Design the pivot for the rocker of a polarised telephone bell, one per set, 2,000 a year.

Heights are from the face of the steel frame plate that it stands on.
- Frame plate: 1.9 mm thick, with a 3.6 mm hole for an M3 screw from behind. The pivot is slid in this hole to set the stroke, then clamped.
- Rocker: a steel plate 7.94 mm thick with a reamed 5 mm hole. Its lower face must run at 8.1 mm. It swings 1.5 degrees each way at 20 Hz and weighs about 30 g with its clapper.
- A washer, 7 mm across with a 3.2 mm hole, keeps the rocker on and is held by a second M3 screw.

The rocker and the frame are opposite magnetic poles, so the pivot must not carry flux between them. The rocker must stay free when both screws are tight. Dry indoor use.

Steel would short the magnet from rocker to frame, so the post is brass. Brass also runs well in a steel hole at this small load and angle.

It is turned from bar in one chucking, which keeps journal and shoulder square. The foot is 8 mm across and 8.1 mm high: it sets the rocker's height, covers the 3.6 mm hole wherever the post is slid, and gives the rocker a shoulder to turn on.

The journal is 4.95 mm, for 0.05 mm of play in the reamed hole. It is 8.2 mm long, 0.26 mm more than the rocker is thick, so the washer clamps on the post and leaves the rocker free.

One M3 thread runs right through and serves both screws. It leaves a wall of about 1 mm at the journal.

The part in OpenSCAD (millimetres):

```openscad
// Rocker post. z = 0 is the rocker's shoulder, 8.1 mm above the face of the frame plate.

$fn = 96;

PLAY = 0.05;
YOKE_T = 1.9;
ROCKER_T = 7.94;
STEM_Z = 14;
ROCKER_SEAT = STEM_Z - 4;

r = (5 - PLAY) / 2;
top = ROCKER_T + 0.26;
eps = 0.01;

translate([0, 0, YOKE_T - ROCKER_SEAT])
    difference() {
        union() {
            cylinder(r = 4, h = ROCKER_SEAT - YOKE_T);
            cylinder(r = r, h = ROCKER_SEAT - YOKE_T + top);
        }
        translate([0, 0, -eps])
            cylinder(r = 1.5, h = ROCKER_SEAT - YOKE_T + top + 2 * eps);
    }
```
